Three small servo motors in a robot's arm each drive a shaft beside them, which must turn at two thirds of the motor's speed. Design the gear on the motor.

From the motor's mounting face, its 14 mm shaft has a shoulder at 4.5 mm and ends at 30 mm. It carries a key of 5 by 5 by 16 mm and an M5 thread in its end. The mating gear has 39 teeth of module 1 and a 20° pressure angle, each 0.06 mm thin. Its teeth lie 19 to 29 mm from the face, and the shafts are 32.5 mm apart. Hardening, fits and seats can close the mesh's centres by 0.16 mm. The bore around the motor's shaft leaves a 30 mm circle. Peak torque is 3.2 Nm, reversing, at 3000 rpm and briefly 5000, in grease. 900 a year.

The ratio and the centre distance call for 26 teeth: (26 + 39) / 2 = 32.5 mm. The tips are at 28 mm, inside the 30 mm bore.

The teeth are 12 mm wide, from 18.5 to 30.5 mm, and so overlap the mating 10 mm at both ends. Tooth force is 3.2 / 0.013 = 246 N, modest for case-hardened 16MnCr5. Hardening is there against wear under constant reversing.

A 22 mm hub reaches back to the shaft's shoulder and leaves 1.7 mm over the middle of the keyway and 1.4 mm at its corners. The gear is 26 mm long and ends 0.5 mm beyond the shaft, so an end screw with a 20 mm washer, which spans the bore, clamps it against the shoulder.

Each tooth is 0.06 mm thin, like the mating gear's. Together that is 0.12 mm, which keeps the mesh free if hardening and fits bring the centres closer: 0.16 mm takes up 2 × 0.16 × tan 20° = 0.116 mm. The blank is turned, broached and hobbed; the bore is ground after hardening, so that it runs true.

The model, in build123d:

```python
"""Spur pinion. z = 0 is its end at the shaft's shoulder, 4.5 mm from the motor's mounting face; z looks away from the motor."""

from math import acos, cos, degrees, hypot, pi, radians, sin, tan
from typing import NamedTuple
from build123d import *

X = Vector(1, 0, 0)
Y = Vector(0, 1, 0)
STOCK = 3
LEAD_IN = 0.5
PITCH = {3: 0.5, 4: 0.7, 5: 0.8, 6: 1, 8: 1.25, 10: 1.5, 12: 1.75}


def spaced(count, first=0):
    return [first + 360 * k / count for k in range(count)]


def polar(r, angle):
    return r * cos(radians(angle)), r * sin(radians(angle))


def plane(at, way):
    """The plane through a point whose z looks along a way."""
    return Plane(Vector(at), x_dir=Y if abs(way.X) > 0.99 else X - way * way.X, z_dir=way)


def place(at, way, turn=0):
    return Location(plane(at, way)) * Rot(0, 0, turn)


def plan_view(z):
    return Plane.XY.offset(z)


class Via(NamedTuple):
    """A point that an arc passes between two corners of an outline."""
    u: float
    v: float


def outline(*corners, inset=0):
    """A sketch through corners (u, v), or (u, v, radius) where they are rounded."""
    ends, edges = [k for k, c in enumerate(corners) if not isinstance(c, Via)], []
    for a, b in zip(ends, ends[1:] + ends[:1]):
        start, between, end = corners[a][:2], corners[(a + 1) % len(corners)], corners[b][:2]
        edges.append(Edge.make_three_point_arc(start, tuple(between), end) if isinstance(between, Via) else Edge.make_line(start, end))
    with BuildSketch() as sketch:
        add(Face(Wire(edges)))
        for corner in corners:
            if len(corner) == 3:
                fillet(sketch.vertices().sort_by_distance((*corner[:2], 0))[0], corner[2])
        if inset:
            offset(amount=-inset, kind=Kind.INTERSECTION)
    face = sketch.face()
    return face if face.normal_at().Z > 0 else -face


def disc(r, u=0, v=0):
    return Face(Wire.make_circle(r, Plane((u, v, 0))))


def bow(r, width, start, end):
    """A round-ended slot along an arc about the origin."""
    cap = lambda angle, side: Via(*(a + b for a, b in zip(polar(r, angle), polar(width / 2, angle + 90 * side))))
    inner, outer, middle = r - width / 2, r + width / 2, (start + end) / 2
    return outline(polar(outer, start), Via(*polar(outer, middle)), polar(outer, end), cap(end, 1), polar(inner, end), Via(*polar(inner, middle)), polar(inner, start), cap(start, -1))


def prism(view, sketch, length):
    """A sketch extruded along its view's normal."""
    with BuildPart() as part:
        extrude(view * sketch, amount=length, dir=view.z_dir)
    return part.part


def turned(*corners):
    """A half section (r, z) revolved about z."""
    with BuildPart() as part:
        revolve(Plane.XZ * outline(*corners), axis=Axis.Z)
    return part.part


def block(x0, x1, y0, y1, z0, z1):
    return Solid.make_box(x1 - x0, y1 - y0, z1 - z0, Plane((x0, y0, z0)))


class Faced(NamedTuple):
    """A flat at a view's plane: all within the sketch and above the plane comes off."""
    view: Plane
    sketch: Face
    height: float = 2 * STOCK

    def tools(self):
        return [prism(self.view, self.sketch, self.height)]


class Pocket(NamedTuple):
    """A pocket from a view's plane down."""
    view: Plane
    sketch: Face
    depth: float

    def tools(self):
        return [prism(self.view, self.sketch, -self.depth)]


class Channel(NamedTuple):
    """A channel along an arc about a view's origin, from its plane down; without angles it is a whole ring."""
    view: Plane
    r: float
    width: float
    depth: float
    angles: tuple = ()

    @property
    def sketch(self):
        return bow(self.r, self.width, *self.angles) if self.angles else (disc(self.r + self.width / 2) - disc(self.r - self.width / 2)).face()

    def tools(self):
        return [prism(self.view, self.sketch, -self.depth)]


class Bored(NamedTuple):
    """Flat-bottomed bores. opened: what is open before; a seat has a lead-in and a finish pass."""
    at: list
    way: Vector
    d: float
    depth: float
    opened: float = 0
    seat: bool = False
    lead_in: bool = True

    def tools(self):
        r = self.d / 2
        mouth = [(r, -LEAD_IN), (r + LEAD_IN, 0)] if self.seat and self.lead_in else [(r, 0)]
        return [place(p, self.way) * turned((0, -self.depth), (r, -self.depth), *mouth, (0, 0)) for p in self.at]


class Drilled(NamedTuple):
    """Drilled holes; depth is to the end of the full diameter, and point is the drill's angle."""
    at: list
    way: Vector
    d: float
    depth: float
    reamed: bool = False
    point: int = 140

    def tools(self):
        r = self.d / 2
        tool = turned((0, -self.depth - r / tan(radians(self.point / 2))), (r, -self.depth), (r, 0), (0, 0))
        return [place(p, self.way) * tool for p in self.at]


class Tapped(NamedTuple):
    """Tapped holes; depth is the thread's, and the drill goes two pitches further."""
    at: list
    way: Vector
    d: float
    depth: float
    fine: float = 0

    @property
    def pitch(self):
        return self.fine or PITCH[self.d]

    @property
    def drill(self):
        return Drilled(self.at, self.way, round((self.d - self.pitch) * 20) / 20, self.depth + 2 * self.pitch)

    def tools(self):
        r, core, deep = self.d / 2, self.drill.d / 2, self.drill.depth
        tool = turned((0, -deep - core * tan(radians(20))), (core, -deep), (core, -self.depth), (r, -self.depth), (r, 0), (0, 0))
        return [place(p, self.way) * tool for p in self.at]

    def threads(self):
        return [{"male": False, "d": self.d, "pitch": self.pitch, "from": p, "to": Vector(p) - self.way * self.depth} for p in self.at]


def machine(cuts):
    """Takes a table of features off the part that is being built."""
    for kinds in ((Faced,), (Pocket,), (Channel,), (Bored,), (Drilled,), (Tapped,)):
        tools = [tool for cut in cuts.values() if type(cut) in kinds for tool in cut.tools()]
        if tools:
            add(tools, mode=Mode.SUBTRACT)


class Servo(NamedTuple):
    """An AC servo motor with a spring-applied brake and a multi-turn absolute encoder."""
    watts: int
    torque: float
    holds: float
    side: int
    pilot: int
    pilot_h: int
    bolt_r: float
    screw: int
    flange: int
    shaft: int
    reach: int
    key: tuple
    tip_screw: int
    stator: int
    brake: int
    encoder: int
    grams: int


class Gear(NamedTuple):
    module: float
    teeth: int

    @property
    def r(self):
        return self.module * self.teeth / 2


ROLL_SERVO = Servo(400, 1.27, 1.5, 60, 50, 3, 35, 5, 7, 14, 30, (5, 5, 16), 5, 72, 32, 22, 1600)
KEY_DEPTH = {4: 2.5, 5: 3, 6: 3.5, 8: 4}
PINION = Gear(1, 26)
BACKLASH = 0.06
PRESSURE_ANGLE = 20
PINION_FACE = 12
PINION_HUB = 22
CLAMP = 0.5  # a shaft or spigot ends so far short of what it is screwed to, so that the screws clamp the hub or bearing


def broken(*corners, edge=LEAD_IN):
    """A half section whose corners that are marked "c" are chamfered."""
    out = []
    for k, corner in enumerate(corners):
        if len(corner) == 2:
            out.append(corner)
            continue
        for other in (corners[k - 1], corners[(k + 1) % len(corners)]):
            run = hypot(other[0] - corner[0], other[1] - corner[1])
            out.append(tuple(round(a + (b - a) * edge / run, 3) for a, b in zip(corner[:2], other[:2])))
    return out


def hub_keyway(d, key):
    """How far a hub's keyway reaches from the axis."""
    return d / 2 + key[1] - KEY_DEPTH[key[0]] + 0.3


def involute(base, radius):
    """How far an involute has turned at a radius, in radians."""
    pressure = acos(min(1, base / radius))
    return tan(pressure) - pressure


def gear_outline(gear, backlash):
    """A tooth stands on +x."""
    m, r = gear.module, gear.r
    base, tip, root = r * cos(radians(PRESSURE_ANGLE)), r + m, r - 1.25 * m
    half = lambda radius: degrees((pi * m / 2 - backlash) / (2 * r) + involute(base, r) - involute(base, radius))
    low = max(base, r - 0.9 * m)
    foot = half(low) + degrees(0.16 * m / root)
    corners = []
    for a in spaced(gear.teeth):
        corners += [polar(root, a - foot), polar(low, a - half(low)), Via(*polar(r, a - half(r))), polar(tip, a - half(tip)), polar(tip, a + half(tip)), Via(*polar(r, a + half(r))), polar(low, a + half(low)), polar(root, a + foot)]
    return outline(*corners)


def spur_gear(gear, section, face, bore=0, key=None, cuts=None, backlash=BACKLASH):
    """A turned blank with teeth between two heights, and a keyway or screw holes."""
    with BuildPart() as part:
        revolve(Plane.XZ * outline(*section), axis=Axis.Z)
        with BuildPart(mode=Mode.SUBTRACT):
            extrude(plan_view(face[0]) * disc(gear.r + 2 * gear.module), amount=face[1] - face[0])
            extrude(plan_view(face[0]) * gear_outline(gear, backlash), amount=face[1] - face[0], mode=Mode.SUBTRACT)
        if key:
            add(block(0, hub_keyway(bore, key), -key[0] / 2, key[0] / 2, -1, 100), mode=Mode.SUBTRACT)
        machine(cuts or {})
    return part.part


def shoulder(servo):
    """From a motor's flange to the shoulder of its shaft."""
    return servo.pilot_h + 1.5


def pinion_blank(gear, servo, hub, face):
    length, tip = servo.reach + CLAMP - shoulder(servo), gear.r + gear.module
    return broken((servo.shaft / 2, 0, "c"), (hub / 2, 0, "c"), (hub / 2, length - face), (tip, length - face), (tip, length), (servo.shaft / 2, length)), (length - face, length)


SPUR_PINION_BLANK = pinion_blank(PINION, ROLL_SERVO, PINION_HUB, PINION_FACE)

result = spur_gear(PINION, *SPUR_PINION_BLANK, ROLL_SERVO.shaft, ROLL_SERVO.key)
```
